- Sliding foot between a tilting lever and a part-round washer on a fixed M8 screw, in a locking clamp.
- Datum: the lever's outer face. The washer's ball has a radius of 9.5 mm and its centre lies 9.7 mm above this face, on the screw's axis.
- The lever's normal leans from 10° one way to 13° the other against the screw.
- The face has a 9.5 mm slot along the direction of sliding.
- Thrust up to 1,700 N.
- At one end of travel a screw head's washer comes within 9.5 mm of the seat's centre.
- Loose on the screw; wet surroundings; paste on the ball.
- One for each clamp, 6,000 a year.

The ring has to let the screw lean while it carries the ball. At the lever's face the screw reaches 9.7 × tan 13° + 4 / cos 13° = 6.34 mm from the centre, so the bore is 13 mm.

A 90° cone above it carries the ball on a circle 13.4 mm across, just outside the bore. A cone is simpler to turn than a matching hollow sphere and centres the ball as well.

The outside is 17 mm, which leaves 1 mm to the neighbouring screw's washer. Less the slot, about 40 mm² bears on the lever, so 1,700 N gives some 40 MPa. The ring is 4 mm high.

It is turned from 303 stainless bar, with bore and cone in one chucking so that they run true, then parted off.

The model, in CadQuery:

```python
"""Ball seat. A ring with a 90 degree cone that the ball lies in."""

from math import sqrt
import cadquery as cq

BALL_D = 17
BALL_R = 9.5
BALL_H = 9.7
SEAT_H, EDGE = 4, 0.3
SEAT_BORE = 13  # lets the seat tilt with the lever
SEAT_MOUTH = 2 * (BALL_R * sqrt(2) - BALL_H + SEAT_H)

seat = (
    cq.Workplane("XY")
    .circle(BALL_D / 2)
    .extrude(SEAT_H)
    .faces("<Z")
    .edges()
    .chamfer(EDGE)
    .faces(">Z")
    .workplane(origin=(0, 0, SEAT_H))
    .cskHole(SEAT_BORE, SEAT_MOUTH, 90)
)

result = seat
```
